On the return stroke a piston rod pulls a tool plate back by a flanged coupling. This part keeps the flange in the plate's pocket and takes the pull, but must let the coupling float.

From the pocket's floor:
- Pocket: 66.4 x 46.4 mm, corner radius 8 mm, 14 mm deep. Nothing may stand out of it, because the plate closes on another part.
- Coupling: flange 32 mm in diameter and 6 mm thick, with 0.5 mm chamfers on its edges, lying on the floor; 25 mm stem behind it.
- Float: at least 0.5 mm each way sideways; end play between 0.1 and 0.5 mm. The coupling must turn freely.
- Two M8 x 20 screws come through the floor at ±25 mm on the long axis and reach 10 mm into the pocket.
- Pull: 990 N, on and off in each double stroke.

Make 600 a year, for indoor use in oil mist.

The recess and the hole must share one axis, which turning gives, so the ring is turned from free-cutting steel bar. Its flats and threads are then cut on the mill, and it is zinc plated.

It starts as a 66 mm disc, cut to 46 mm across two flats. In the pocket's straight sides the flats keep it from turning and put its threads in line with the screws. At 13.5 mm thick it stays 0.5 mm below the pocket's edge.

The recess is 33.5 mm in diameter and 6.25 mm deep, and the hole is 26.5 mm. Around the flange and stem that leaves 0.75 mm on every side and 0.25 mm of end play. The lip behind the flange is 7.25 mm thick. The pull on it is 990 N over 203 mm², or 4.9 MPa.

The M8 threads run right through, so the screws use their full 10 mm. Between thread and recess 4.25 mm of steel remains.

The part in CadQuery (millimetres):

```python
"""Coupling ring. The face that bears on the pocket's floor is z = 0. The flats clock it in the pocket."""

import math

import cadquery as cq

EDGE = 0.5  # broken edges, and the mouths of holes
FLANGE_D, FLANGE_T = 32, 6
STEM_D = 25
FLOAT, END_PLAY = 0.75, 0.25
RING_D, RING_AF, RING_T = 66, 46, 13.5
RING_BORE, RECESS_D, RECESS_DEPTH = STEM_D + 2 * FLOAT, FLANGE_D + 2 * FLOAT, FLANGE_T + END_PLAY
RING_M = 8
RING_PITCH = 50
SIDES = (-1, 1)
RING_HOLES = [(side * RING_PITCH / 2, 0) for side in SIDES]

flat_x = math.sqrt(RING_D**2 - RING_AF**2) / 2  # where the flats meet the round

ring = (
    cq.Workplane("XY")
    .moveTo(flat_x, -RING_AF / 2)
    .threePointArc((RING_D / 2, 0), (flat_x, RING_AF / 2))
    .lineTo(-flat_x, RING_AF / 2)
    .threePointArc((-RING_D / 2, 0), (-flat_x, -RING_AF / 2))
    .close()
    .extrude(-RING_T)
    .pushPoints([(0, 0)])
    .cboreHole(RING_BORE, RECESS_D, RECESS_DEPTH)
    .faces("<Z or >Z")
    .edges()
    .chamfer(EDGE)
    .pushPoints(RING_HOLES)
    .cskHole(RING_M, RING_M + 2 * EDGE, 90)
)

result = ring
```
